At the live end of an insulating drive rod, this piece houses the springs that press a breaker's contacts together. Measured up from the seat of the springs, it takes a disc-spring stack 31.5 mm in diameter and 34.5 mm long, then a stud head 31.8 mm across and 6 mm high, then a ring nut, M35x1.5 and 10 mm long, whose first 3 mm are a plain 33 mm pilot. Flats in the nut hold the stud, which is screwed to the moving contact by turning the rod. The stack pushes with 1,340 N against the nut when the breaker is open, and with 2,400 N on its seat when closed. Epoxy, 50 mm in outside diameter, is cast round the lower part and must hold it through 10,000 strokes. 4,500 are needed each year.

Everything here but two flats is round, so I turn it from C45, mill the flats and zinc-plate it. A 32 mm bore gives the stack 0.25 mm all round. Its floor is 6.5 mm thick and takes the 2,400 N.

The preload should not depend on how hard someone tightens the nut. The bore therefore ends in a ledge 40.5 mm above the floor, just the length of stack and stud head, and the nut runs down onto it. Above the ledge, a 33.4 mm bore takes the nut's pilot, followed by the M35x1.5 thread.

Outside it is 40 mm in diameter, which leaves 5 mm of epoxy. A groove 8 mm wide and 1.5 mm deep locks it in the resin, so the pull doesn't hang on adhesion. The wall is still 2.5 mm behind the groove and at the thread. A 5 mm radius on the bottom edge spares the resin a sharp corner.

The groove does nothing against turning. With a cup that is round all over, only adhesion and the resin's shrinkage would keep it from slipping when the nut is tightened or the rod is screwed on. So I mill two flats, 37 mm across, from the bottom edge up to the groove, and break their edges for the resin's sake. The resin fills them as it is cast; they too leave 2.5 mm of wall.

The model, in OpenSCAD:

```openscad
// Spring cup. Height 0 is its underside; the seat of the springs lies SPRING_CUP_FLOOR above it.

$fn = 96;

SPRING_CUP_H = 57;
SPRING_CUP_FLOOR = 6.5;
STACK_L = 34.5;
STUD_HEAD = 6;

// Half section of the outside, as points (radius, height), with a rounded bottom edge.
function cup_outside(z, top) = [
    [0, z],
    for (i = [0 : $fn / 4]) let (a = -90 + i * 360 / $fn) [15 + 5 * cos(a), z + 5 + 5 * sin(a)],
    [20, z + 14], [18.5, z + 14], [18.5, z + 22], [20, z + 22], [20, top]
];

CAP_SEAT = SPRING_CUP_FLOOR + STACK_L + STUD_HEAD;
CUP_THREAD = [35, 1.5];  // diameter, pitch
CUP_CORE_D = 33.4;
CUP_PILOT = 3;
CUP_FLATS = 37;  // across the two flats that keep the cup from turning in the resin
FLATS_TOP = 18;  // the cutter runs out in the groove

major = CUP_THREAD[0] / 2;
minor = CUP_CORE_D / 2;
run_out = CAP_SEAT + CUP_PILOT - 0.5;

module spring_cup() {
    difference() {
        rotate_extrude()
            polygon(concat(cup_outside(0, SPRING_CUP_H), [
                [major, SPRING_CUP_H], [major, run_out],
                [minor, run_out], [minor, CAP_SEAT],
                [16, CAP_SEAT], [16, SPRING_CUP_FLOOR],
                [0, SPRING_CUP_FLOOR]
            ]));
        for (s = [-1, 1])
            translate([s * (CUP_FLATS / 2 + 5), 0, FLATS_TOP - 10])
                cube([10, 40, 20], center = true);
    }
}

spring_cup();
```
